- Floor of a toy robot's head; it joins the head to the torso and carries what is inside.
- Datum: waist axis at the torso's top face; y forward, z up.
- The torso's roof is 2 mm thick, with a hole 21 (x) by 20 mm. It is split at y = 0, and its halves close from front and back.
- Hood over it: inside half width 28 at the back, 22 at y = 30; rear wall at y = −35.5. Its screw bosses end at (±15.5, −6, 18).
- A swinging mask has 3 mm trunnions at y = 33.5, z = 26, free from x = 9.2 to 14 each side. The hood closes their front.
- Mask spring: 4.4 mm across, 2.4 N, from y = 24 to 36 at x = −5, z = 6.
- Switch with two 2 mm holes, 4.2 apart along x, centred at (−13, 15.9), underside z = 4.1.
- Speaker: 28 mm, rim 1.1 mm, upright at y = −24, z = 16.
- Six 0.9 mm wires with small plugs.
- Drops from 0.9 m; 100,000 a year.

Since the torso closes round the hole from two sides, the neck needs no screws to it. Two feet, 20.6 mm wide, hook 3 mm under the roof at front and back, and the closing halves trap them. Windows above the feet let the mould form the hooks without slides.

The floor is 1.6 mm ABS, injection moulded, and everything else stands on it along the pull.

- Uprights, 1.7 mm thick, give each trunnion a ledge and a back wall. The mask goes in from the front, and the hood then shuts the seat.
- A pocket, 4.7 mm wide, holds the mask's spring against a 1.6 mm wall. The spring pushes the mask forward, so at rest the trunnions bear on the hood, whose screws bring that push back to the neck.
- Two posts take the speaker's rim from above, in grooves 1.14 mm wide at the floor. Their draft opens them to between 1.3 and 1.5 mm where the rim lies, so the speaker is 0.2 to 0.4 mm loose and would buzz: a drop of glue in each groove must hold it.
- A pad with two pegs locates the switch.
- Two tubes rise to the hood's bosses, so its screws go in from below and stay hidden.

An 11 mm hole in the middle passes the wires and their plugs.

The model, in CadQuery:

```python
"""Neck. The head's floor, with feet that hook under the torso's top. The torso's top face, the datum, lies at z = 148 here."""

import math
import cadquery as cq

WALL = 2
THIN = 1.6  # floor, and the wall behind the mask's spring
DRAFT = 0.7  # ribs, bosses and bores
PLAY = 0.15  # between moulded pieces that only locate each other
SCREWS = {2.6: (2.0, 2.9, 5.4, 5.6), 2.2: (1.7, 2.4, 4.6, 4.7)}
WELL_WALL = 1.3
NEST = 0.8  # a boss stands this deep in the rim of its well
TORSO_TOP = 148
NECK_HOLE = (10.5, 10)  # half sizes
NECK_Z = 148.2
HOOD_SCREWS = [(-15.5, -6), (15.5, -6)]
HOOD_SCREW_Z = 166
SPEAKER_AT = (0, -24, 164)
FACE_Y = 33.5
FACE_PIVOT_Z = 174
FACE_TOP = 168
HIT_X, HIT_Z, HIT_FINGER, HIT_GAP = 5, 154, 20.5, 0.1
FACE_SPRING = (24, 36)  # from y to y
SPEAKER_D = 28  # outside diameter
SWITCH_L = 8
SWITCH_T = 5
SWITCH_PITCH = 4.2
SWITCH_HINGE = (4, 3)
SWITCH_REACH = 14
SWITCH_NOSE = 1.5


def tan(degrees):
    return math.tan(math.radians(degrees))


def peg(x, y, root, tip, d, draft=DRAFT):
    """A round boss or core, d across at its tip, that widens toward its root."""
    length = abs(tip - root)
    return cq.Workplane(obj=cq.Solid.makeCone(d / 2 + length * tan(draft), d / 2, length, cq.Vector(x, y, root), cq.Vector(0, 0, tip - root)))


def rib(xs, ys, root, tip, draft=DRAFT):
    """A rib or pocket between two levels: its sizes hold at its tip, and it widens toward its root."""
    width, depth = abs(xs[1] - xs[0]), abs(ys[1] - ys[0])
    grow = 2 * abs(tip - root) * tan(draft)
    return (
        cq.Workplane("XY", origin=(sum(xs) / 2, sum(ys) / 2, root))
        .rect(width + grow, depth + grow)
        .workplane(offset=tip - root)
        .rect(width, depth)
        .loft(ruled=True)
    )


def about(middle, size):
    return middle - size / 2, middle + size / 2


floor, (hole_x, hole_y) = NECK_Z + THIN, NECK_HOLE
under = TORSO_TOP - WALL - 0.25

plate = (
    cq.Sketch()
    .polygon([(27, -34.2), (27.4, -10), (20.4, 30), (-20.4, 30), (-27.4, -10), (-27, -34.2), (27, -34.2)])
    .vertices("<Y or >Y")
    .fillet(2)
    .reset()
    .vertices("<X or >X")
    .fillet(30)
    .reset()
)
neck = cq.Workplane("XY", origin=(0, 0, NECK_Z)).placeSketch(plate).extrude(THIN, taper=DRAFT)

for side in (-1, 1):
    neck = neck.union(rib(about(0, 2 * hole_x - 0.4), (side * (hole_y - 1.7), side * (hole_y + 3)), NECK_Z, under - 1.5))
    neck = neck.cut(rib(about(0, 2 * hole_x + 0.6), (side * (hole_y - PLAY), side * (hole_y + 3.5)), floor + 1, under))

    # Grooved post for the speaker, upright for the face
    x, y, z = SPEAKER_AT
    neck = neck.union(rib((side * (SPEAKER_D / 2 - 1.6), side * (SPEAKER_D / 2 + 1.8)), (y - 1.5, y + 2.8), floor - 0.5, z + 4))
    neck = neck.cut(rib((side * (SPEAKER_D / 2 - 3), side * (SPEAKER_D / 2 + 0.05)), (y - 0.02, y + 1.12), z + 5, floor, 0.55))
    upright = (
        cq.Workplane("YZ", origin=(side * 10, 0, 0))
        .polyline([
            (24, floor - 0.5),
            (29, floor - 0.5),
            (29, NECK_Z),
            (30.5, NECK_Z),
            (31.6, FACE_TOP + 1.5),
            (FACE_Y + 2.5, FACE_TOP + 2.2),
            (FACE_Y + 2.5, FACE_PIVOT_Z - 1.55),
            (FACE_Y - 1.55, FACE_PIVOT_Z - 1.55),
            (FACE_Y - 1.7, FACE_PIVOT_Z + 2),
            (FACE_Y - 4.5, FACE_PIVOT_Z + 2),
        ])
        .close()
        .extrude(5, both=True)
        .edges(cq.selectors.NearestToPointSelector((side * 10, FACE_Y - 1.55, FACE_PIVOT_Z - 1.55)))
        .fillet(1.4)
    )
    neck = neck.union(upright.intersect(rib((side * 9.5, side * 11.2), (20, 45), NECK_Z - 1, FACE_PIVOT_Z + 3, 0.55)))

# The tubes in which the hood's screw heads lie; their rims take the bosses that meet them
_, clear, boss_d, head = SCREWS[2.6]
for x, y in HOOD_SCREWS:
    neck = neck.union(peg(x, y, NECK_Z + 0.5, HOOD_SCREW_Z + NEST, head + 2 * WELL_WALL))

# A pad with two pegs, for a leaf switch that lies flat over the floor
switch_x = HIT_X - SWITCH_REACH - SWITCH_HINGE[0]
switch_y = HIT_FINGER - HIT_GAP - SWITCH_NOSE - SWITCH_HINGE[1]
switch_z = HIT_Z + 0.6 - SWITCH_T / 2
neck = neck.union(rib(about(switch_x, SWITCH_L - 0.6), about(switch_y, 2.6), floor - 0.5, switch_z))
for side in (-1, 1):
    neck = neck.union(
        cq.Workplane("XZ", origin=(switch_x + side * SWITCH_PITCH / 2, switch_y, switch_z))
        .polyline([(0, -0.5), (1.045, -0.5), (1.045, 2.8), (0.7, 3.4), (0, 3.4)])
        .close()
        .revolve(360, (0, 0), (0, 1))
    )

neck = neck.union(rib(about(-HIT_X - 0.6, 8.8), (FACE_SPRING[0] - THIN, FACE_SPRING[0] + 4.5), floor - 0.5, HIT_Z + 2.6))
neck = neck.cut(rib(about(-HIT_X, 4.7), (FACE_SPRING[0], FACE_SPRING[0] + 6), HIT_Z + 4, HIT_Z - 2.3))

neck = neck.cut(cq.Workplane("XY", origin=(0, 0, NECK_Z - 1)).circle(11 / 2).extrude(4))
for x, y in HOOD_SCREWS:
    neck = neck.cut(peg(x, y, HOOD_SCREW_Z - WALL - 17, HOOD_SCREW_Z - WALL, head))
    neck = neck.cut(cq.Workplane("XY", origin=(x, y, HOOD_SCREW_Z - WALL - 1)).circle(clear / 2).extrude(WALL + 2))
    neck = neck.cut(peg(x, y, HOOD_SCREW_Z + NEST + 0.1, HOOD_SCREW_Z, boss_d + 2 * PLAY, 10))

result = neck
```
